Air and dirt pass from a floating roller head to a fixed dust bin inlet in a robot vacuum. You're designing the flexible duct between them.

Seen from the robot's centre at floor level, the head's wall has its rear face at y −36.6 and is 2 mm thick. The fixed frame has its front face at y −52.4 and is 1.6 mm thick. Both have an opening of 56 × 14 mm with 3 mm corners, centred at z 47.

The head rises 7.4 mm and moves 3.4 mm forward at the duct, or drops 1.2 mm, all day long. It must float on little more than its own weight, so the duct may hardly resist. Guide rails stand 35 mm to each side of the middle.

Suction is 2,500 Pa, with grit in the stream. It should fit without tools or glue. We need 50,000 a year.

The gap is only 15.8 mm, yet one end has to shift sideways by almost half of that. A plain sleeve would have to stretch. Two folds, each 5 mm deep in a 0.6 mm skin, let it bend instead, and that takes little force.

Silicone stays soft and stands constant flexing. It is also stretchy enough to be stripped off the core that forms the folds, so the part is moulded in one piece.

Each end buttons into its wall like a grommet. A flange lies on one face, a neck passes through the opening, and a bead 0.7 mm high snaps out behind. The necks are 2 mm and 1.6 mm long to suit the two walls. The cuff is 0.9 mm thick and leaves 54.4 × 12.4 mm for the air.

The crests reach 32.8 mm from the middle, so they clear the rails by about 2 mm.

CAD program (FreeCAD, mm):

```python
"""Bellows. Two thin, deep folds let the head float. Each cuff buttons through its wall like a grommet."""

import math
import FreeCAD as App
import Part
from FreeCAD import Vector

SIDES = (1, -1)
WALL = 2.0
DRAFT = 0.6
LEAN = math.tan(math.radians(DRAFT))
BELLY_Z = 10
THROAT, THROAT_Y, THROAT_Z = (56, 14, 3), -37, 47
BAY_Y = -56
INLET_FRAME_T = 1.6
BAY_FACE = BAY_Y + 2.4 - (THROAT_Z - BELLY_Z) * LEAN


def oblong(size, y, at=(0, 0), grow=0):
    """A rectangle (wide, high, corner radius) about a point."""
    half_x, half_z, r = size[0] / 2 + grow, size[1] / 2 + grow, size[2] + grow
    corners = []
    for k, (sx, sz) in enumerate([(1, 1), (-1, 1), (-1, -1), (1, -1)]):
        x, z = at[0] + sx * (half_x - r), at[1] + sz * (half_z - r)
        angles = [math.radians(90 * k + a) for a in (0, 45, 90)]
        corners.append([Vector(x + r * math.cos(a), y, z + r * math.sin(a)) for a in angles])
    edges = []
    for k, points in enumerate(corners):
        edges.append(Part.Arc(*points).toShape())
        edges.append(Part.LineSegment(points[2], corners[(k + 1) % 4][0]).toShape())
    return Part.Wire(edges)


def block(grow, start, end):
    """The throat's outline, grown, drawn along Y from start to end."""
    return Part.Face(oblong(THROAT, start, (0, THROAT_Z), grow)).extrude(Vector(0, end - start, 0))


BELLOWS_Y, BELLOWS_SKIN, BELLOWS_SWELL, CUFF, BEAD = (THROAT_Y + 0.4, BAY_FACE + INLET_FRAME_T), 0.6, 5, 0.8, (0.7, 1.2)  # a bead's height and width
BELLOWS_FOLDS = [(0, 0), (0, -1), (1, -1), (1, 1), (0, 1), (0, -1), (1, -1), (1, 1), (0, 1), (0, 0)]  # at even steps: root or crest, and the way its flank faces
BELLOWS_ENDS = (BELLOWS_Y[0] + WALL + BEAD[1], BAY_FACE - BEAD[1])


def bellows_body(skin):
    """The folds' inside, or with the skin their outside."""
    y0, y1 = BELLOWS_Y
    step = (y1 - y0) / (len(BELLOWS_FOLDS) - 1)
    shift = (skin - BELLOWS_SKIN / 2) * math.tan(math.atan2(BELLOWS_SWELL, -step) / 2)
    wires = [oblong(THROAT, y0 + k * step - flank * shift, (0, THROAT_Z), crest * BELLOWS_SWELL - CUFF + skin) for k, (crest, flank) in enumerate(BELLOWS_FOLDS)]
    return Part.makeLoft(wires, True, True)


bellows = bellows_body(BELLOWS_SKIN)
for face, end, way in zip(BELLOWS_Y, BELLOWS_ENDS, SIDES):
    bellows = bellows.fuse(block(1.5, face - way * CUFF, face))
    bellows = bellows.fuse(block(0.1, face, end))
    bellows = bellows.fuse(block(BEAD[0], end - way * BEAD[1], end))
    bellows = bellows.cut(block(-CUFF, face, end))
bellows = bellows.cut(bellows_body(0))

result = bellows.removeSplitter()
Part.show(result)
```
